Design the end fitting of a short strut that steadies a track frame against a robot's hull. There is one at each end of two struts, so 240 a year.

Take the bush axis as datum. The bush is rubber in a steel shell, 16 mm outside and 24 long. Its inner sleeve is 26 long and is clamped between two flat faces, which the fitting must not touch. The bush must not creep out.

The strut's rod meets the fitting square to the bush axis. It is 10 mm thick, has an M6 thread, and its shoulder or jam nut seats 17 mm from the axis. The thread reaches 8.2 mm past that seat. One fitting per strut is turned into line on the thread, by up to half a turn, so there it may reach 8.7 mm.

The load is 1.0 kN along the rod, push or pull. Mud and rain reach it.

A plain ring does this job, so I turn it from 6061 bar and paint it. The ring is 24 mm wide, as long as the bush's shell, and leaves 1 mm to each clamping face.

The bore is 15.96 mm, a 0.04 mm press on the shell. Because rubber bushes work loose under reversing load, an M5 set screw opposite the rod locks the shell as well.

The outside diameter is 36 mm. That leaves a 10 mm wall, and after a 1 mm spot face for the rod's seat the M6 thread is 9 mm long. Even 8.7 mm in, the rod's tip stops 0.3 mm short of the bush. The spot face is 12 mm across, which gives the 10 mm shoulder a flat seat on the round ring.

Both radial threads lie on one line, so one set-up does for both, with the ring turned half round between them.

CAD program (build123d, mm):

```python
"""Brace eye."""

from functools import cache
from build123d import *

EYE_D, EYE_WIDTH, EYE_FLAT, ROD_D, BUSH = 36, 24, 17, 10, (8, 16, 26)
ROD_THREAD = 6
BUSH_PRESS = 0.04
DOWN = (Align.CENTER, Align.CENTER, Align.MAX)


def half_section(outside, inside=()):
    """The section of a round piece about Z: its outside and its bore as (diameter, z), both with z rising."""
    inside = inside or [(0, outside[0][1]), (0, outside[-1][1])]
    with BuildSketch(Plane.XZ) as sketch:
        with BuildLine():
            Polyline([(d / 2, z) for d, z in [*outside, *inside[::-1]]], close=True)
        make_face()
    return sketch.sketch


def both_ends(half):
    """The outline of a piece that is alike at both ends."""
    return [(d, -z) for d, z in half[::-1]] + half


@cache
def pin(d, length):
    """A plain hole down from z = 0."""
    with BuildPart() as cutter:
        Cylinder(d / 2, length, align=DOWN)
    return cutter.part


def cut_at(places, cutter):
    """Cuts the piece that is being built at each of the places."""
    with Locations(*places):
        add(cutter, mode=Mode.SUBTRACT)


def facing(origin, z_dir, x_dir):
    return Plane(origin=origin, x_dir=x_dir, z_dir=z_dir).location


EYE = both_ends([(EYE_D, EYE_WIDTH / 2 - 1), (EYE_D - 2, EYE_WIDTH / 2)])
EYE_BORE = both_ends([(BUSH[1] - BUSH_PRESS, EYE_WIDTH / 2 - 0.5), (BUSH[1] + 1, EYE_WIDTH / 2)])


@cache
def make_brace_eye():
    with BuildPart() as eye:
        revolve(half_section(EYE, EYE_BORE), Axis.Z)
        cut_at([facing((EYE_D / 2, 0, 0), (1, 0, 0), (0, 1, 0))], pin(ROD_D + 2, EYE_D / 2 - EYE_FLAT))
        for way, d in ((1, ROD_THREAD), (-1, 5)):
            cut_at([facing((way * EYE_D / 2, 0, 0), (way, 0, 0), (0, 1, 0))], pin(d, EYE_D / 2))
    return eye.part


result = make_brace_eye()
```
